Twelve of these stand in a row, 9 mm apart, in a pipetting head. Each guides liquid-moving air between a piston and a disposable tip. 2400 a year.

Heights are from the ledge that carries it.
- Holder: 6.8 mm bore down to -25; above the ledge a slot 8.4 mm wide. The part must be able to float up 2 mm.
- Piston: 3 mm, its end moving between -1 and -26. Its last 6 mm push the stripper plate down; the part floats up only as a tip is seated, with that plate up. A 3 x 1 mm O-ring seals it, pressed from above by a 4.5 mm nose that ends at +2.5. The nose's flange is at +3.7.
- Tip: conical mouth, 5.3 mm at the rim, narrowing 0.118 mm per mm. Seated, its rim is at -30.5 and the part's end at -39. A 3.2 x 1 mm O-ring grips it.
- A stripper plate with 6 mm holes slides from -25 down to -34.
- Seating force: 10 N. Splashes of buffer.

Seal seat, bore and nozzle must share one axis, which makes this a turned part. I take 303 stainless for splashes and clean cutting, and passivate it.

A collar 8 mm across and 3.5 mm high rests on the ledge. The body is 6.5 mm, free by 0.15 mm all round, so it floats. From -24.5 down it is only 5.2 mm, to let the stripper plate pass.

The O-ring's seat is bored to 4.6 mm and 2 mm deep. Round a 3 mm piston that leaves 0.8 mm for a 1 mm cord, a squeeze of 20 %. The bore below is 3.2 mm and ends at -27.5, 1.5 mm beyond the piston, so little dead air is left. Floated up 2 mm, the bore ends at -25.5, still clear of the piston, which then stays above about -20. From there a 1.5 mm hole leads to the end.

The nozzle tapers like the tip, from 5.2 to 4.2 mm. Its ring groove is 3.3 mm across, squeezes the cord about 15 %, and leaves the thinnest wall, 0.9 mm.

The model, in CadQuery:

```python
"""Syringe. z runs up from the nozzle's end, so the ledge that carries the collar is at z = 39.

SLOT_FLOOR (the ledge) and NOZZLE_Z (the nozzle's end) are heights in the whole robot; only their difference counts here.
"""

import math
import cadquery as cq

SLOT_FLOOR = 236
NOZZLE_Z, NOZZLE_TIP_D, NOZZLE_D, NOZZLE_TAPER, NOZZLE_L = 197, 4.2, 5.2, 8.5, 14.5  # cone for 200 microlitre tips
SYRINGE_D, COLLAR_D, COLLAR_H, SYRINGE_BORE, AIR_BORE = 6.5, 8, 3.5, 3.2, 1.5
SYRINGE_L = SLOT_FLOOR + COLLAR_H - NOZZLE_Z
SEAL_D, SEAL_H, TIP_GROOVE_Z, TIP_GROOVE_W, TIP_GROOVE_D, SEAL_MOUTH = 4.6, 2, 5.3, 1.4, 3.3, 5.2


def turned(profile):
    """An outline of (diameter, z), revolved about z."""
    return cq.Workplane("XZ").polyline([(d / 2, z) for d, z in profile]).close().revolve(360, (0, 0), (0, 1))


SYRINGE_BORE_DEPTH = 31

collar = SYRINGE_L - COLLAR_H
seal_floor = SYRINGE_L - SEAL_H
bore_end = SYRINGE_L - SYRINGE_BORE_DEPTH

body = turned([(0, 0), (NOZZLE_TIP_D, 0), (NOZZLE_D, NOZZLE_TAPER), (NOZZLE_D, NOZZLE_L), (SYRINGE_D, NOZZLE_L + 0.7), (SYRINGE_D, collar),
               (COLLAR_D, collar), (COLLAR_D, SYRINGE_L), (0, SYRINGE_L)])
tip_groove = turned([(TIP_GROOVE_D, TIP_GROOVE_Z), (COLLAR_D, TIP_GROOVE_Z), (COLLAR_D, TIP_GROOVE_Z + TIP_GROOVE_W), (TIP_GROOVE_D, TIP_GROOVE_Z + TIP_GROOVE_W)])
# the seal's seat and the bore, which ends in a drill's point of 140 degrees
bore = turned([(0, SYRINGE_L), (SEAL_MOUTH, SYRINGE_L), (SEAL_D, SYRINGE_L - (SEAL_MOUTH - SEAL_D) / 2), (SEAL_D, seal_floor),
               (SYRINGE_BORE, seal_floor), (SYRINGE_BORE, bore_end), (0, bore_end - SYRINGE_BORE / 2 * math.tan(math.radians(20)))])
air_bore = cq.Workplane("XY").circle(AIR_BORE / 2).extrude(SYRINGE_L)

result = body.cut(tip_groove).cut(bore).cut(air_bore)
```
